- Carries a 6.5 kg wire feeder on the elbow of a welding robot, and a clamp for the feeder's three leads.
- Datum: the middle of the elbow's machined seat; x forward, y to the left.
- Seat: 48 mm along x, 176 along y, with M8 threads at (±12, ±72).
- Feeder: it stands on an insulating pad in front of and over the seat, its own foot insulated so that the screws don't bridge the pad, with M6 screws from above at (32, ±43) and (104, ±43).
- Lead clamp: it hangs from the bracket at (-5, 140), with two M6 screws from below, 40 mm apart along y.
- The elbow swings fast and often; the feeder must not work loose.
- Indoors, with spatter and dust. 400 a year.

All three interfaces can lie in one plane, so a flat plate is enough and nothing needs bending or welding. I laser-cut it from 6 mm mild steel, drill and tap it in a jig, and zinc plate it.

The plate is a T with a wing. A 50 mm wide bar covers the seat, a tongue 110 mm wide reaches forward under the feeder, and a tapering wing runs out to y = 168 for the lead clamp.

Strength isn't the question. With the feeder's whole weight at the front screws, the tongue's root sees 64 N × 64 mm over 110 × 6² / 6 = 660 mm³, about 6 MPa, so hard stops of the arm leave ample margin. The threads set the thickness: 6 mm gives M6 one diameter of engagement. With feeder and clamp screwed straight into the plate, no loose nuts are needed under it. Four 9 mm holes take the M8 screws into the elbow. A plain thread doesn't hold a screw against the elbow's swinging, so all ten screws, four M8 and six M6, are set with threadlocker.

CAD program (OpenSCAD, mm):

```openscad
// Feeder bracket. The middle of the elbow's seat, the brief's datum, lies at (80, 0, 138) here.

$fn = 96;
eps = 0.01;

FEEDER_SEAT = 138;
BRACKET = 6;
CORNER = 8;

BRACKET_BOLT_CLEARANCE = 9;  // M8
FEEDER_BOLT = 6;
FEEDER_CLAMP_BOLT = 6;

BRACKET_BOLTS = [for (u = [68, 92], v = [-72, 72]) [u, v]];
FEEDER_BRACKET = [[196, 55], [120, 55], [104, 86], [88, 168], [62, 168], [54, 86],
                  [54, -86], [104, -86], [120, -55], [196, -55]];
FEEDER_CLAMP_AT = [75, 140];
FEEDER_CLAMP_BOLTS = [for (v = [-20, 20]) FEEDER_CLAMP_AT + [0, v]];
FEEDER_BOLTS = [for (u = [112, 184], v = [-43, 43]) [u, v]];

// The outline of a polygon whose inner and outer corners are rounded.
module rounded(corners, r) {
    offset(r = r)
        offset(r = -2 * r)
            offset(delta = r)
                polygon(corners);
}

module holes(spots, d) {
    for (spot = spots)
        translate([spot[0], spot[1], -eps])
            cylinder(d = d, h = BRACKET + 2 * eps);
}

translate([0, 0, FEEDER_SEAT])
    difference() {
        linear_extrude(height = BRACKET)
            rounded(FEEDER_BRACKET, CORNER);
        holes(BRACKET_BOLTS, BRACKET_BOLT_CLEARANCE);
        holes(FEEDER_BOLTS, FEEDER_BOLT);
        holes(FEEDER_CLAMP_BOLTS, FEEDER_CLAMP_BOLT);
    }
```
